This is the top of a floor-cleaning robot's frame. The water tank stands on it. Datum: centre line x, drive axle y (forward negative), top face z.

- Side plates below: 4.76 thick, inner faces x ±194; 44 wide tabs pass up at y −240 and −82.
- Tank legs: x 203 to 270 each side, y −250 to 154; 1,450 N in all.
- Close the frame's front at y −500, down to a plate at z −123. Rear cover bears on y 162.5, M5 at x ±170, z −20.
- M5 from above: (±120, −481), (±40, −481), (−95, −70), (−166, −193), (−24, −193), (68, 78), (132, 78), (−24, −60), (−24, 16), (55, −60), (55, 16), (74, −110), (126, −110).
- Openings: Ø50 (−95, −152), (100, −186); Ø46 (100, 78); Ø40 (−150, −58); Ø14 (140, 49); Ø40 in the front, x ±88, z −36.
- Wet, detergent. 400 a year.

One piece has to carry the tank, close both ends of the frame and hold the units on top. I cut it from 3.04 mm S235 and fold it, then coat it with the welded frame.

The front edge folds down 123 mm to meet the lower plate. The rear folds down 32 mm as an apron for the cover's screws. Behind the first tabs the plate widens to x ±255, so that it lies under 52 mm of each tank leg's width.

That wing overhangs the side plate. With 725 N at 30 mm from the plate's face, the moment is 22 N m. Across 268 mm of metal, after the tab slot, this gives 53 MPa, far below the steel's 235.

A notch and a slot on each side locate the side plates for welding, with 0.25 mm play. The 17 screw holes are 7 mm, for the pilots of M5 weld nuts on the inside, so units go on from above without a spanner below.

The model, in CadQuery:

```python
"""Top plate. Folded down in front as the bulkhead, and behind as the apron for the rear panel.
The model's z = 0 is the plate's underside, so the brief's datum, the top face, lies at z = 3.04. The heights named below count from the floor, where that face is at 248."""

import math
import cadquery as cq

THICK = 4.76
MEDIUM = 3.04
BEND_R = 3.2
TAIL_Y = 165
COVER, COVER_GAP = 3, 0.5
UNDER = COVER + COVER_GAP  # the tank lies this far inside the robot's outer surface
SEAT_Z = 248
SCUPPER_AT = (-150, -58)
SCUPPER_HOLE = 40
BACK_Y = TAIL_Y - UNDER
SLEEVE_Y = (-240, -82)
INSERT_RIM = 1
FRAME_X, FRAME_FRONT, FRAME_BACK, TOP_X, WING_X, TAB_WIDTH, TAB_PLAY = 194, -500, BACK_Y + INSERT_RIM, 201, 255, 44, 0.25
TOP_Z = SEAT_Z - MEDIUM
NOSE_Z = 120
APRON_Z = 216
KEEL_Z = NOSE_Z + THICK
HARNESS_X, HARNESS_Z, HARNESS_HOLE, FRONT_SCREW_Y, DROP_SCREW_X = 88, 212, 40, -481, 40
HOSE_D = 44
STANDPIPE_X = 95
STANDPIPE_Y = -152
BATTERY_FOOT_X = 120
FAN_FEET = 164
FAN_TURN = 90
WATER_X = 100
WATER_Y = {"strainer": 78, "pump": -22, "valve": -110, "hole": -186}
WATER_HOLE = 50
WATER_FEET = {"strainer": ((-32, 32), (0,)), "pump": ((-124, -45), (-38, 38)), "valve": ((-26, 26), (0,))}
BOWL_D = 40
PANEL_SCREW_X = 170
PANEL_SCREW_Z = 228
RELEASE_WAY = (140, 49)
RELEASE_HOLE = 14
WELD_NUT_HOLE = 7
SIDES = (1, -1)

FAN_SEAT = (-STANDPIPE_X, STANDPIPE_Y)
WATER_SCREWS = [(WATER_X + x, WATER_Y[name] + y) for name, (xs, ys) in WATER_FEET.items() for x in xs for y in ys]
FRONT_SCREWS = [(side * x, FRONT_SCREW_Y) for x in (BATTERY_FOOT_X, DROP_SCREW_X) for side in SIDES]

bend = MEDIUM + BEND_R
front, back, notch, half = FRAME_FRONT + bend, FRAME_BACK - bend, FRAME_X - TAB_PLAY, TAB_WIDTH / 2 + TAB_PLAY


def flange(y, way, width, height):
    """A leg bent down from the sheet's edge at y, towards way (1 or -1) along y. height is its outside height."""
    s = math.sqrt(0.5)
    outer, inner, foot = y + way * bend, y + way * BEND_R, MEDIUM - height
    return (
        cq.Workplane("YZ")
        .moveTo(y, MEDIUM)
        .threePointArc((y + way * bend * s, bend * s - BEND_R), (outer, -BEND_R))
        .lineTo(outer, foot)
        .lineTo(inner, foot)
        .lineTo(inner, -BEND_R)
        .threePointArc((y + way * BEND_R * s, BEND_R * s - BEND_R), (y, 0))
        .close()
        .extrude(width / 2, both=True)
    )


side_points = [
    (TOP_X, front),
    (TOP_X, SLEEVE_Y[0] - half),
    (notch, SLEEVE_Y[0] - half),
    (notch, SLEEVE_Y[0] + half),
    (WING_X, SLEEVE_Y[0] + half),
    (WING_X, 95),
    (TOP_X, 135),
    (TOP_X, back),
]
plate = (
    cq.Workplane("XY")
    .polyline([*side_points, *((-x, y) for x, y in reversed(side_points))])
    .close()
    .extrude(MEDIUM)
)
# round the wings' corners
plate = plate.edges("|Z").filter(lambda e: abs(e.Center().y - 135) < 0.01).fillet(10)
plate = plate.edges("|Z").edges("<X or >X").edges(">Y").fillet(20)
plate = plate.edges("|Z").edges("<X or >X").edges("<Y").fillet(10)

# bulkhead and apron
plate = plate.union(flange(front, -1, 2 * TOP_X, SEAT_Z - KEEL_Z))
plate = plate.union(flange(back, 1, 2 * FRAME_X, SEAT_Z - APRON_Z).edges("|Y and <Z").fillet(4))

# slots for the sleeve tabs
plate = plate.cut(
    cq.Workplane("XY")
    .pushPoints([(side * (FRAME_X + THICK / 2), SLEEVE_Y[1]) for side in SIDES])
    .rect(THICK + 2 * TAB_PLAY, 2 * half)
    .extrude(MEDIUM)
)

# holes in the top
for d, places in (
    (WELD_NUT_HOLE, [*WATER_SCREWS, *FRONT_SCREWS]),
    (HOSE_D + 6, [FAN_SEAT]),
    (WATER_HOLE, [(WATER_X, WATER_Y["hole"])]),
    (BOWL_D + 6, [(WATER_X, WATER_Y["strainer"])]),
    (SCUPPER_HOLE, [SCUPPER_AT]),
    (RELEASE_HOLE, [RELEASE_WAY]),
):
    plate = plate.cut(cq.Workplane("XY").pushPoints(places).circle(d / 2).extrude(MEDIUM))
plate = plate.cut(
    cq.Workplane("XY")
    .center(*FAN_SEAT)
    .polarArray(FAN_FEET / 2, FAN_TURN, 360, 3)
    .circle(WELD_NUT_HOLE / 2)
    .extrude(MEDIUM)
)

# harness holes in the bulkhead
plate = plate.cut(
    cq.Workplane("XZ", origin=(0, FRAME_FRONT, 0))
    .pushPoints([(side * HARNESS_X, HARNESS_Z - TOP_Z) for side in SIDES])
    .circle(HARNESS_HOLE / 2)
    .extrude(-MEDIUM)
)

# rear panel screws in the apron
plate = plate.cut(
    cq.Workplane("XZ", origin=(0, FRAME_BACK, 0))
    .pushPoints([(side * PANEL_SCREW_X, PANEL_SCREW_Z - TOP_Z) for side in SIDES])
    .circle(WELD_NUT_HOLE / 2)
    .extrude(MEDIUM)
)

result = plate
```
